- One of four corner legs of a pedestal that carries an industrial robot.
- Datum: the leg's lower end, which stands on a steel foot plate. The pedestal's top plate covers its upper end, 602 mm higher.
- Two pairs of hollow steel rails meet it on two adjacent faces. The lower rails are 140 mm square, centred 138 mm up. The upper ones are 140 wide and 120 high, right under the top plate.
- The rails' centre lines run 70 mm inside the pedestal's edges, and their outer sides should continue flush across the leg.
- The lower rails have a vent of their own.
- In an emergency stop the leg carries up to 70 kN along its length, as push or pull.
- Indoors, in a paint shop.
- 4,000 a year.

The leg is a straight strut between two plates, with flat faces for the rails. Square tube gives both from one saw cut at each end, so it is sawn from S235, which welds readily to the plates and rails.

The outside is 140 × 140 mm because the rails must run flush. With a 6 mm wall the section is about 3,120 mm², and 70 kN puts 22 MPa on it, a tenth of what the steel yields at. The length is the full 602 mm between the plates.

Welding closes both ends, and the trapped air would push out through the last bit of the seam. A 6 mm hole, 138 mm up in one face, therefore opens into the lower rail, which has its own vent. The hole ends up hidden behind the rail, so no paint or water enters. The leg is painted after welding, together with the pedestal.

CAD program (CadQuery, mm):

```python
"""Pedestal leg."""

import cadquery as cq

PEDESTAL_HEIGHT = 660
TUBE, TUBE_RADIUS = 140, 12
TUBE_WALL = 6
TOP_PLATE = 40
FOOT_PLATE = 20
SKIM = 2  # milled off the top plate under the robot's feet after welding
TOP_PLATE_Z, LOW_RAIL_Z = PEDESTAL_HEIGHT + SKIM - TOP_PLATE, 158
LEG_LENGTH = TOP_PLATE_Z - FOOT_PLATE

inside = TUBE - 2 * TUBE_WALL
bore = (
    cq.Workplane("XY")
    .rect(inside, inside)
    .extrude(LEG_LENGTH)
    .edges("|Z")
    .fillet(TUBE_RADIUS - TUBE_WALL)
)

# vent into the rail
vent = (
    cq.Workplane("XZ", origin=(0, -TUBE / 2, LOW_RAIL_Z - FOOT_PLATE))
    .circle(6 / 2)
    .extrude(-(TUBE_WALL + 1))
)

result = (
    cq.Workplane("XY")
    .rect(TUBE, TUBE)
    .extrude(LEG_LENGTH)
    .edges("|Z")
    .fillet(TUBE_RADIUS)
    .cut(bore)
    .cut(vent)
)
```
